- Floor of a one-man driver's cab, and the base on which its frame is welded.
- Datum: the middle between the four mounts; x forward, y to the door side.
- The frame of 50 mm square tube stands on it. Its outer faces lie at x = -715 and +735 and at y = ±430. Skins 2 mm thick cover the frame.
- Four rubber mounts, 80 mm across and 16 mm high, lie underneath at x = ±640, y = ±330. An M12 bolt goes down through each from inside.
- Seat: its 8 mm thick foot is held by four M8 x 16 screws, driven from above, at x = -370 and +10, y = ±190. Nothing can be held from below. Seat and driver weigh 150 kg.
- Cables come up at x = -620, y = -100 through a 50 mm grommet.
- Wet boots and vibration. 24 a year.

The seat screws settle the thickness. They can only be driven from above, so the floor itself has to hold their thread. With 8 mm of plate an M8 screw has a full diameter of thread, and after the seat's 8 mm foot its end comes flush with the underside. No weld nuts are needed.

S235 is enough and welds easily to the frame. The plate stays flat: a laser cuts the outline and holes, and the four M8 threads are tapped afterwards.

It measures 1,460 x 868 mm. That is 4 mm beyond the frame at the sides and back, and 6 mm in front, so the skins stand on a ledge that takes their weld. Corners are rounded to R8. The mount holes are 13.5 mm for M12, and one 50 mm hole takes the grommet. The floor weighs about 80 kg.

Wet boots slip on smooth steel, painted or not. So after welding, the top gets anti-slip paint with grit, everywhere but under the seat's foot, the heads of the four M12 bolts and the grommet's rim. Those places are masked, as the seat and bolts need a flat seating and the rim is glued down.

CAD program (FreeCAD, mm):

```python
"""Cab floor."""

import FreeCAD as App
import Part
from FreeCAD import Vector

CLEARANCE = {3: 3.4, 4: 4.5, 5: 5.5, 6: 6.6, 8: 9, 10: 11, 12: 13.5, 16: 17.5, 20: 22, 24: 26}  # ISO 273
CAB_BACK = -715
CAB_FRONT = 735
CAB_HALF = 430
CAB_FLOOR_T = 8
SEAT_X = -180
CAB_CABLE = (-620, -100)
GROMMET_D = 50
SIDES = (-1, 1)


def corners(x, y):
    return [(sx * x, sy * y) for sx in SIDES for sy in SIDES]


def pane(xs, ys, thickness, radius):
    box = Part.makeBox(xs[1] - xs[0], ys[1] - ys[0], thickness, Vector(xs[0], ys[0], 0))
    upright = [e for e in box.Edges if e.BoundBox.ZLength > thickness / 2]
    return box.makeFillet(radius, upright)


def discs(d, thickness, *centres):
    return [Part.makeCylinder(d / 2, thickness, Vector(x, y, 0)) for x, y in centres]


CAB_BOLT_D = 12
CAB_BOLTS = corners(640, 330)
SEAT_BOLT_D = 8
SEAT_BOLTS = [(SEAT_X + x, y) for x, y in corners(190, 190)]


def make_cab_floor():
    # After welding, the top gets anti-slip paint with grit, but not under the seat, the bolt heads and the grommet
    part = pane((CAB_BACK - 4, CAB_FRONT + 6), (-CAB_HALF - 4, CAB_HALF + 4), CAB_FLOOR_T, 8)
    holes = discs(GROMMET_D, CAB_FLOOR_T, CAB_CABLE)
    holes += discs(CLEARANCE[CAB_BOLT_D], CAB_FLOOR_T, *CAB_BOLTS)
    holes += discs(SEAT_BOLT_D, CAB_FLOOR_T, *SEAT_BOLTS)  # tapped through
    return part.cut(holes)


result = make_cab_floor()
Part.show(result)
```
